The main arm of a phone gimbal is open at the back, where a motor board and wires lie. This cover closes it. Datum: the motor's axis and its housing's front rim; x toward the hinge, z forward; mm.

- Recess: round the motor radius 17.4; along the arm 17.8 wide, joined to the round by flares of radius 21.1; from x = 80.4 to 86.5 only 13 wide.
- Arm's back: at z = -16, bending forward by 17.5 degrees at x = 30, radius 30. The cover lies flush.
- Board screws reach back to z = -13.5. Wires need 2 over ribs whose tops lie 3.2 under the arm's back.
- The arm offers two windows, 8.3 long, from y = ±15 to ±16.6 in a wall from z = -9.5 to -8, and four fluted sockets, 2.12 across and 3.3 deep, at x = 27, 42.5, 57.5 and 72. The sockets run along z, in bosses 4.4 across whose tops lie at z = -14.6, -9.8, -5.1 and -0.5.
- Behind the wall lies the motor board, of radius 15; in front of it the stator's pocket, of radius 17.1.
- No visible fastenings. It must stay on in a 1 m drop.
- 60,000 a year.

Only 3.2 mm lies between the arm's back and the ribs, and the wires want 2 of it. That leaves a skin of 1.2 mm, moulded in PC-ABS, which is tough and lets hooks bend. It follows the bend of the arm and is 0.1 mm clear of the recess all round.

At the motor two hooks, 8 mm wide and 1 mm thick, go through the windows and snap behind the wall with 0.4 mm. They are about 6.9 mm long and curve round the motor, so their edges lie 0.85 mm from the neutral axis, where a flat hook's faces would lie 0.5. Snapping in strains them by 3 x 0.85 x 0.4 / 6.9² = 2.1 percent. PC-ABS bears about 2.5 percent once, so the cover can be snapped in, but not taken off and put back often.

Hooks at one end would let the long tongue lift. Four studs of 2.2 mm along the middle press into the 2.12 mm sockets and hold it down; their tips are tapered to find the holes.

The studs stand along the motor's axis, so the mould draws them straight in spite of the bend. Two slides form the backs of the hooks.

The model, in CadQuery:

```python
"""Arm cover."""

import math
import cadquery as cq

GRIP_TOP = 178
CROSS_Z = 291
HINGE_OUT, HINGE_UP = 45, 17  # from the pan axis and the top of the grip
ARM_LEAN = 25
TILT_RISE, TILT_REACH = 7.5, 72  # degrees and mm to the tilt motor's front rim, from the point where the gimbal's three axes cross
DRAFT = 0.75
SKIN = 1.2
SEAM, RUN = 0.1, 0.3  # play of a cover in its recess, and between mouldings that move
HOUSING_D = 37
SEAT_Z = -8
BOARD_ROOM_D = 33.2
HOOK_W, HOOK_T, HOOK_BARB, HOOK_NOSE = 8, 1, 0.45, 1.6  # snap hooks of the motors' covers; their heads pass between board and wall
STUD_D = 2.2
STUD_GRIP = 3
STUD_BOSS = 4.4
HOUSING_R = HOUSING_D / 2
BARREL_W = 15
ARM_W = 20
ARM_T = 11.5
ARM_FLARE = 20
ARM_KNEE = 30
TILT_CUP = 16
ARM_RIM = 1.1
ARM_CELLS = (19, 35, 50, 65, 79)


def sin(degrees):
    return math.sin(math.radians(degrees))


def cos(degrees):
    return math.cos(math.radians(degrees))


def tan(degrees):
    return math.tan(math.radians(degrees))


# The fold hinge, in the frame of the tilt motor
HINGE_DROP = CROSS_Z - GRIP_TOP - HINGE_UP
BARREL_X = HINGE_DROP * cos(TILT_RISE) - HINGE_OUT * sin(TILT_RISE)
BARREL_Z = TILT_REACH - HINGE_OUT * cos(TILT_RISE) - HINGE_DROP * sin(TILT_RISE)
ARM_BEND = ARM_LEAN - TILT_RISE


def cover_hooks(root):
    """Two hooks that reach through the bulkhead and snap behind the step of the stator's pocket."""
    outer = BOARD_ROOM_D / 2 - SEAM / 2
    inner, barb, nose = outer - HOOK_T, outer + HOOK_BARB, SEAT_Z + HOOK_NOSE
    ring = (
        cq.Workplane("XZ")
        .polyline([
            (inner - SEAM, root - RUN),
            (outer, root - RUN),
            (outer, SEAT_Z),
            (outer + SEAM, SEAT_Z),
            (barb, SEAT_Z + SEAM),
            (barb, SEAT_Z + RUN),
            (outer - SEAM, nose),
            (inner, nose),
        ])
        .close()
        .revolve(360, (0, 0, 0), (0, 1, 0))
    )
    width = (
        cq.Workplane("XY", origin=(0, 0, root - RUN))
        .rect(HOOK_W, HOUSING_D)
        .extrude(TILT_CUP, taper=DRAFT)
    )
    return ring.intersect(width)


def stud(x, root, tip):
    r = STUD_D / 2
    return (
        cq.Workplane("XZ", origin=(x, 0, 0))
        .polyline([(0, root), (r, root), (r, tip - RUN), (r - RUN * tan(40), tip), (0, tip)])
        .close()
        .revolve(360, (0, 0, 0), (0, 1, 0))
    )


def on_arm(along, back):
    """A point from the hinge: up the arm, and toward its back."""
    return (BARREL_X - along * cos(ARM_BEND) + back * sin(ARM_BEND), BARREL_Z - along * sin(ARM_BEND) - back * cos(ARM_BEND))


def knee(depth):
    """The corner where the arm's back bends, at a depth below its surface."""
    z, back = depth - TILT_CUP, ARM_T - depth
    return on_arm((BARREL_Z - z - back * cos(ARM_BEND)) / sin(ARM_BEND), back)


def knee_arc(depth):
    """The two ends of the knee's rounding."""
    x, z = knee(depth)
    reach = (ARM_KNEE - depth) * tan(ARM_BEND / 2)
    return (x - reach, z), (x + reach * cos(ARM_BEND), z + reach * sin(ARM_BEND))


def arm_plan(inset, end, tongue):
    """The arm from behind; its last stretch narrows to the tongue."""
    half, r, flare = ARM_W / 2 - inset, HOUSING_R - inset, ARM_FLARE + inset
    flare_x = math.sqrt((r + flare) ** 2 - (half + flare) ** 2)
    join_x, join_y = flare_x * r / (r + flare), (half + flare) * r / (r + flare)
    tongue_x, tongue_half = tongue
    return (
        cq.Workplane("XY", origin=(0, 0, -TILT_CUP - 2))
        .moveTo(join_x, -join_y)
        .threePointArc((-r, 0), (join_x, join_y))
        .tangentArcPoint((flare_x, half), relative=False)
        .lineTo(tongue_x, half)
        .lineTo(tongue_x, tongue_half)
        .lineTo(end, tongue_half)
        .lineTo(end, -tongue_half)
        .lineTo(tongue_x, -tongue_half)
        .lineTo(tongue_x, -half)
        .lineTo(flare_x, -half)
        .tangentArcPoint((join_x, -join_y), relative=False)
        .close()
    )


def arm_cover_skin():
    """The skin that the cover takes out of the arm's back."""
    outside, inside = knee_arc(0), knee_arc(SKIN)
    skin = (
        cq.Workplane("XZ")
        .moveTo(-HOUSING_D, -TILT_CUP)
        .lineTo(*outside[0])
        .tangentArcPoint(outside[1], relative=False)
        .lineTo(*on_arm(0, ARM_T))
        .lineTo(*on_arm(0, ARM_T - SKIN))
        .lineTo(*inside[1])
        .tangentArcPoint(inside[0], relative=False)
        .lineTo(-HOUSING_D, SKIN - TILT_CUP)
        .close()
        .extrude(HOUSING_D, both=True)
    )
    plan = arm_plan(ARM_RIM + SEAM, BARREL_X - 2.9, (BARREL_X - 9, BARREL_W / 2 - ARM_RIM))
    return skin.intersect(plan.extrude(2 * TILT_CUP))


def under_cover(x):
    """The z of the cover's inside."""
    bend, z = knee(SKIN)
    return z + max(x - bend, 0) * tan(ARM_BEND)


def arm_studs():
    """At each crossing of the ribs: the place along x, and the z of the boss's top."""
    return [((a + b) / 2, under_cover((a + b + STUD_BOSS) / 2) + 2 * SEAM) for a, b in zip(ARM_CELLS, ARM_CELLS[1:])]


cover = arm_cover_skin().union(cover_hooks(SKIN - TILT_CUP))
for x, top in arm_studs():
    cover = cover.union(stud(x, under_cover(x) - SKIN / 2, top + STUD_GRIP))

result = cover
```
